Each of a robot's two reach drives has a small servo motor behind a deck, and this part holds the motor to the deck and lets it move 1.5 mm back along y to tension the belt. From the motor's axis and the deck's underside (y back, z up), the deck ends at y −21 and has M4 threads at (±16, −27.5); the motor stands shaft down, 40 mm square, with a 30 mm spigot 2.5 mm high and four 4.5 mm holes on a 46 mm circle at 45°, its pulley begins at z −13.7, and in one drive a cable clip with an M4 screw sits on the back at x 10. The driven pulley is at (−30, −79) in one drive and at (30, −79) in the other, the belt pulls with about 20 N, the air reaches 80 °C, and 300 pieces are needed a year.

The motor stands just behind the deck, so its seat can lie in the plane of the deck's underside. That makes the part a flat plate, 48 x 55.5 x 6 mm, milled from 6061-T6. It reaches 12.5 mm under the deck.

The belt runs at an angle, to the left in one drive and to the right in the other. The two slots run straight back instead, so one plate serves both. The 1.5 mm of travel still lengthens the distance between the pulleys by 1.5 × 79 / 84.5 = 1.4 mm.

At 6 mm the plate takes the motor's 2.5 mm spigot in a through hole and gives M4 screws enough thread for a belt pull of 20 N. The heads of the deck screws, 4 mm high, end 3.7 mm above the pulley's level. The clip's M4 thread in the back edge has only 1 mm of metal above and below, which is acceptable because it holds nothing but a cable.

CAD program (OpenSCAD, mm):

```openscad
// Motor plate. Its slots tension the belt.

$fn = 96;

PLATE_CLIP_THREAD = 6.5;
BELT_TAKE_UP = 3;
MOTOR_100_CIRCLE = 46;
MOTOR_100_SPIGOT = 30;
MOTOR_Y = 79;
MOTOR_PLATE_T = 6;
MOTOR_PLATE_BACK = 22;
MOTOR_SLOT_X = 16;
MOTOR_SLOT_Y = 51.5;
CLEARANCE_M4 = 4.5;
COARSE_M4 = 0.7;
eps = 0.01;

module oblong(x, y, r) {
    translate([x[0] + r, y[0] + r])
        offset(r)
            square([x[1] - x[0] - 2 * r, y[1] - y[0] - 2 * r]);
}

// A slot along y; length is between the centres of its ends.
module slot(length, width) {
    hull()
        for (y = [-length / 2, length / 2])
            translate([0, y]) circle(d = width);
}

// A blind thread; its core hole runs two pitches further.
module tap(m, pitch, depth) {
    core = m - pitch;
    end = -depth - 2 * pitch;
    rotate_extrude()
        polygon([
            [0, eps], [m / 2, eps], [m / 2, -depth], [core / 2, -depth],
            [core / 2, end], [0, end - 0.3 * core]
        ]);
}

difference() {
    translate([0, 0, -MOTOR_PLATE_T])
        linear_extrude(MOTOR_PLATE_T)
            oblong([-24, 24], [MOTOR_SLOT_Y - MOTOR_Y - 6, MOTOR_PLATE_BACK], 3);

    translate([0, 0, -MOTOR_PLATE_T - eps])
        linear_extrude(MOTOR_PLATE_T + 2 * eps) {
            circle(d = MOTOR_100_SPIGOT);

            // Drive motor screws
            for (a = [45 : 90 : 315])
                rotate(a) translate([MOTOR_100_CIRCLE / 2, 0]) circle(d = 4);

            // Motor plate screws
            for (x = [-MOTOR_SLOT_X, MOTOR_SLOT_X])
                translate([x, MOTOR_SLOT_Y - MOTOR_Y])
                    slot(BELT_TAKE_UP, CLEARANCE_M4);
        }

    // Motor plate clip
    translate([10, MOTOR_PLATE_BACK, -MOTOR_PLATE_T / 2])
        rotate([-90, 0, 0])
            tap(4, COARSE_M4, PLATE_CLIP_THREAD);
}
```
